- Needed: 400 a year, one for each flank of an outdoor robot. The two flanks are mirror images.
- It closes a hand opening over a switch, a fuse and sockets, and comes off for service.
- Datum: u along the flank from mid-wheelbase, v up the flank from the body's lower edge, in mm.
- The opening's edge runs 0.5 mm outside a five-sided line with corners at (124, 205), (163, 225), (267, 239), (289, 216) and (194, 141). The line's corner radii are 14, 20, 14, 12 and 14.
- The cover rests on a ledge 2 mm below the body's face and must end flush with that face.
- The ledge has M3 threads at (142, 203), (188, 219), (261, 229), (276, 216), (240, 188) and (195, 154).
- Rain, sun, and the push of a hand.

A flat plate does this job. The ledge is 2 mm deep, so 2 mm sheet comes out flush with no folded rim or step. I use 5052-H32, which stands the weather and takes paint, and cut it by laser: the outline has five different corners, and a laser needs no tool for them.

The plate follows the five-sided line itself, which leaves a 0.5 mm gap to the opening all round.

Six 3.4 mm holes pass the M3 screws, with 0.4 mm of play to find threads in a plastic ledge. There is no countersink and no bend, so both faces are alike. The same blank, turned over, fits the other flank, and one part number covers both sides.

The part in OpenSCAD (millimetres):

```openscad
// Service cover.

$fn = 96;

SERVICE = [[124, 205, 14], [163, 225, 20], [267, 239, 14], [289, 216, 12], [194, 141, 14]];
SERVICE_SCREWS = [[142, 203], [188, 219], [261, 229], [276, 216], [240, 188], [195, 154]];
SERVICE_T = 2;
CLEAR_3 = 3.4;
eps = 0.01;

function unit(v) = v / norm(v);

// The points of the arc that rounds a corner (u, v, radius) between its neighbours.
function bend(before, at, after) =
    let (
        corner = [at[0], at[1]],
        r = at[2],
        back = unit([before[0], before[1]] - corner),
        on = unit([after[0], after[1]] - corner),
        half = acos(back * on) / 2,
        centre = corner + unit(back + on) * r / sin(half),
        start = corner + back * r / tan(half) - centre,
        from = atan2(start[1], start[0]),
        turn = sign(cross(on, back)) * (180 - 2 * half),
        steps = ceil($fn * abs(turn) / 360)
    )
    [for (i = [0 : steps]) centre + r * [cos(from + turn * i / steps), sin(from + turn * i / steps)]];

// A face from its corners (u, v, radius).
module rounded(corners) {
    n = len(corners);
    polygon([
        for (k = [0 : n - 1])
            each bend(corners[(k + n - 1) % n], corners[k], corners[(k + 1) % n])
    ]);
}

// Round holes that run down from their places.
module bore(places, d, depth) {
    for (p = places)
        translate([p[0], p[1], -depth - eps])
            cylinder(d = d, h = depth + 2 * eps);
}

difference() {
    translate([0, 0, -SERVICE_T / 2])
        linear_extrude(height = SERVICE_T)
            rounded(SERVICE);
    translate([0, 0, SERVICE_T / 2])
        bore(SERVICE_SCREWS, CLEAR_3, SERVICE_T);
}
```
